The last compound gear in a micro servo carries the highest load of those on pins: 78 mN m at stall. It turns, greased, on a fixed 1 mm hardened pin. Heights are from the gear deck, in mm.

Driver: 12 teeth, module 0.15, 20°, shift +0.4, 3.9 away, Z 2.35 to 3.68; reduce 40:12. Driven: the output wheel, 33 teeth, module 0.2, shift -0.4, 4.4 away, Z 3.9 to 5.9; reduce 3:1. The output's 2.3 mm stem runs down past your wheel on that same axis. A smaller gear's end at Z 2.52 carries yours from below, and a case face at Z 5.98 keeps it down.

Play here is felt at the horn, and every tenth of a gram counts. We have no hob below module 0.3. Make it for 1,500 servos a year, one in each.

At the output mesh 78 mN m becomes roughly 64 N after friction, on teeth of module 0.2. That asks for hardened steel: 16MnCr5, moulded in one from powder because we can't hob it, then ground on its ends, broached and case hardened.

The pinion has 11 teeth, shifted +0.4, which thickens their roots. It runs up to Z 5.93, over the whole 2 mm face of the output wheel, and leaves 0.05 mm under the case. About 0.4 mm of steel remains between its roots and the 1.008 mm bore.

The wheel has 40 teeth and takes 78 / 3 = 26 N on a 1.1 mm face. At 6.18 mm across it passes the output's stem with 0.16 mm to spare. Its full face is only needed at the rim, so between a 0.45 mm rim and a 2.8 mm hub it is cored to a 0.5 mm web. Its underside at Z 2.55 rides 0.03 mm above the gear below. Backlash at the wheel is 0.024 mm.

The model, in CadQuery:

```python
"""Fourth gear."""

import math
import cadquery as cq

STAGES = [(0.15, 10, 40, 0.6), (0.15, 12, 40, 0.6), (0.15, 12, 40, 0.6), (0.15, 12, 40, 1.1), (0.2, 11, 33, 2)]
PRESSURE_ANGLE, SHIFT = 20, 0.4
PINION_TOOTH, WHEEL_TOOTH = (0.9, 1.4), (1, 1.25)  # addendum and dedendum in modules: the pinions have blunt tips and deep roots
BACKLASH, PINION_THINNING = [0.032, 0.032, 0.032, 0.024, 0.018], 0.012
LEVEL_GAPS = [0.15, 0.2, 0.2, 0.2, 0.25]
END_PLAY = 0.03
LEVELS = [sum(s[3] for s in STAGES[:k]) + sum(LEVEL_GAPS[:k + 1]) for k in range(len(STAGES))]
WHEEL_TOPS = [z + s[3] for z, s in zip(LEVELS, STAGES)]
GEAR_TOPS = [z - END_PLAY for z in LEVELS[2:4]] + [z + END_PLAY for z in WHEEL_TOPS[3:]]  # gears 3 and 4 ride on the pinions of gears 1 and 2
PIN_B_D = 1
PIN_C_D = 0.8
PIN_PLAY = 0.008
GEAR_BORES = [pin + PIN_PLAY for pin in (PIN_C_D, PIN_B_D, PIN_C_D, PIN_B_D)]
WEB_T, RIM_W, WEB_HUB_D = 0.5, 0.45, 2.8


def polar(radius, angle):
    return radius * math.cos(angle), radius * math.sin(angle)


def level(z):
    return cq.Workplane("XY", origin=(0, 0, z))


def teeth_outline(z, module, teeth, shift, tooth, thinning, gap_first=False):
    """Involute spur teeth with round roots; a tooth, or a gap, lies on +X."""
    alpha = math.radians(PRESSURE_ANGLE)
    pitch_r = module * teeth / 2
    base_r = pitch_r * math.cos(alpha)
    tip_r, root_r = pitch_r + module * (tooth[0] + shift), pitch_r - module * (tooth[1] - shift)
    foot_r = max(base_r, root_r + 0.3 * module)
    flank_r = (foot_r + tip_r) / 2
    thickness = module * (math.pi / 2 + 2 * shift * math.tan(alpha)) - thinning
    step = 2 * math.pi / teeth

    def half(r):
        roll = math.acos(min(1, base_r / r))
        return thickness / (2 * pitch_r) + (math.tan(alpha) - alpha) - (math.tan(roll) - roll)

    outline = level(z).moveTo(*polar(foot_r, step * 0.5 * gap_first - half(foot_r)))
    for k in range(teeth):
        mid = step * (k + 0.5 * gap_first)
        outline = (
            outline
            .threePointArc(polar(flank_r, mid - half(flank_r)), polar(tip_r, mid - half(tip_r)))
            .lineTo(*polar(tip_r, mid + half(tip_r)))
            .threePointArc(polar(flank_r, mid + half(flank_r)), polar(foot_r, mid + half(foot_r)))
            .threePointArc(polar(root_r, mid + step / 2), polar(foot_r, mid + step - half(foot_r)))
        )
    return outline.close()


def pinion_outline(stage, z):
    module, teeth, _, _ = STAGES[stage]
    return teeth_outline(z, module, teeth, SHIFT, PINION_TOOTH, PINION_THINNING)


def wheel_outline(stage, z):
    """A gap faces the pinion that drives it."""
    module, _, teeth, _ = STAGES[stage]
    return teeth_outline(z, module, teeth, -SHIFT, WHEEL_TOOTH, BACKLASH[stage] - PINION_THINNING, gap_first=teeth % 2 == 0)


def rim_radius(stage):
    module, _, teeth, _ = STAGES[stage]
    return module * (teeth / 2 - WHEEL_TOOTH[1] - SHIFT) - RIM_W


k = 3
top = GEAR_TOPS[3]
bore = GEAR_BORES[3]

# no hob in stock is under module 0.3, so they are moulded in one from steel powder
face = STAGES[k][3]
recess = level(LEVELS[k] + WEB_T).circle(rim_radius(k)).circle(WEB_HUB_D / 2).extrude(face)
pinion = pinion_outline(k + 1, WHEEL_TOPS[k]).extrude(top - WHEEL_TOPS[k])

result = (
    wheel_outline(k, LEVELS[k])
    .extrude(face)
    .cut(recess)
    .union(pinion)
    .faces(">Z")
    .workplane(origin=(0, 0, top))
    .hole(bore)
)
```
